This is the upper deck of a racing quadcopter, 4,000 a year. Take the craft's centre as datum, with y towards the nose. Six posts with M3 threads carry it, at x = ±24 and y = 102.5, 40 and -40 mm. An upright plate enters it from below with two tabs, 10 x 1.5 mm, at (±10, 102.5).

Four rubber dampers with 6.5 mm necks and a 1.5 mm groove button into it, on a 38 mm square about (0, 76). They carry a sprung camera that pushes with 11 N in a hard landing. A video transmitter 23 mm wide hangs below on ties at y = 0 and 29, and its 6.35 mm antenna jack comes up at (-5, -19.5). A radio receiver sits on top at (0, 20), and its eight thin wires come up near y = 57. Both radios work close to the deck, outdoors in dry weather.

With a transmitter under the deck and a receiver on it, I want a sheet that lets radio through. Phenolic laminate does, and the damper grooves fix it at 1.5 mm. It is routed, since every feature is a through cut.

The plate is 57 x 153.5 mm, which leaves 6 mm ahead of the front posts' centres and 5 mm behind the rear ones. Slots 3 mm wide at x = ±21.5 take the ties. The tab slots have 0.2 mm of play at each end and drilled corner reliefs, because a round cutter cannot leave the square corners that the tabs need.

The windows save weight, and two of them also work: the rearmost chevron passes the antenna jack, and the triangle just ahead of the receiver passes its wires. Between the posts at y = 40 and 102.5, 11 N in mid-span gives 172 N·mm. The narrowest section there is about 28 mm wide, so the stress stays under 17 MPa.

The part in CadQuery (millimetres):

```python
"""Top plate."""

import math
import cadquery as cq

DECK_T = 1.5
M3_CLEAR = 3.2
HALF_W = 28.5
TOP_FRONT_Y = 108.5
TOP_REAR_Y = -45
POST_X, POST_YS = 24, (102.5, 40, -40)
WINDOW_R = 1
SLOT_W = 3
SLOT_X = 21.5
RIB = 4
TAB_W, TAB_X, TAB_PLAY, RELIEF_D = 10, 10, 0.2, 1.6
RELIEF_AT = (4.7, 0.9)
CHEVRON_Y, CHEVRON_PITCH, TOP_SLOT_PITCH = 41.5, 24, 26
CHEVRON = [(0, 1), (14.5, -19), (14.5, -27), (0, -16.5)]
DAMPER_PITCH = 38
TRAY_Y = 76
DAMPER_NECK_D = 6.5
CORNERS = {"front left": (-1, 1), "front right": (1, 1), "rear right": (1, -1), "rear left": (-1, -1)}


def both_sides(half):
    """The right half of an outline, and its mirror image."""
    return half + [(-x, y) for x, y in reversed(half) if x]


def window(corners):
    return cq.Workplane("XY").polyline(corners).close().extrude(DECK_T).edges("|Z").fillet(WINDOW_R)


def truss(y, half_w, half_l):
    """Four triangular windows that leave a cross of ribs."""
    diagonal = math.hypot(half_w, half_l)
    dx, dy = RIB / 2 * diagonal / half_l, RIB / 2 * diagonal / half_w
    ends = [[(0, y + s * dy), (half_w - dx, y + s * half_l), (dx - half_w, y + s * half_l)] for s in (1, -1)]
    sides = [[(s * dx, y), (s * half_w, y + half_l - dy), (s * half_w, y - half_l + dy)] for s in (1, -1)]
    return [window(corners) for corners in ends + sides]


def side_slots(y, length):
    return cq.Workplane("XY").pushPoints([(SLOT_X, y), (-SLOT_X, y)]).slot2D(length, SLOT_W, 90).extrude(DECK_T)


def tab_slots():
    """Two slots for the nose plate's tabs, with drilled corner reliefs."""
    tabs = [(TAB_X, POST_YS[0]), (-TAB_X, POST_YS[0])]
    reliefs = [(x + sx * RELIEF_AT[0], y + sy * RELIEF_AT[1]) for x, y in tabs for sx, sy in CORNERS.values()]
    slots = cq.Workplane("XY").pushPoints(tabs).slot2D(TAB_W + 2 * TAB_PLAY, DECK_T + TAB_PLAY).extrude(DECK_T)
    return slots.pushPoints(reliefs).circle(RELIEF_D / 2).extrude(DECK_T)


POSTS = [(s * POST_X, y) for y in POST_YS for s in (-1, 1)]
DAMPERS = [(sx * DAMPER_PITCH / 2, TRAY_Y + sy * DAMPER_PITCH / 2) for sx, sy in CORNERS.values()]

plate = (
    cq.Workplane("XY")
    .polyline(both_sides([(HALF_W, TOP_FRONT_Y), (HALF_W, TOP_REAR_Y), (20, TOP_REAR_Y), (12, -41)]))
    .close()
    .extrude(DECK_T)
)
plate = plate.edges("|Z").filter(lambda e: abs(e.Center().x) < HALF_W - 1).fillet(4)
plate = plate.edges("|Z and (<X or >X)").fillet(5)

for opening in truss(73, 12.5, 20):
    plate = plate.cut(opening)
plate = plate.cut(side_slots(TRAY_Y, 23)).cut(tab_slots())
for k in range(3):
    plate = plate.cut(side_slots((k - 1) * TOP_SLOT_PITCH, 20))
    plate = plate.cut(window(both_sides(CHEVRON)).translate((0, CHEVRON_Y - k * CHEVRON_PITCH, 0)))
plate = plate.cut(
    cq.Workplane("XY").pushPoints([(10, 45), (-10, 45)]).rect(9, 8).extrude(DECK_T).edges("|Z").fillet(2)
)
plate = plate.pushPoints(POSTS).circle(M3_CLEAR / 2).cutThruAll()
plate = plate.pushPoints(DAMPERS).circle(DAMPER_NECK_D / 2).cutThruAll()

result = plate
```
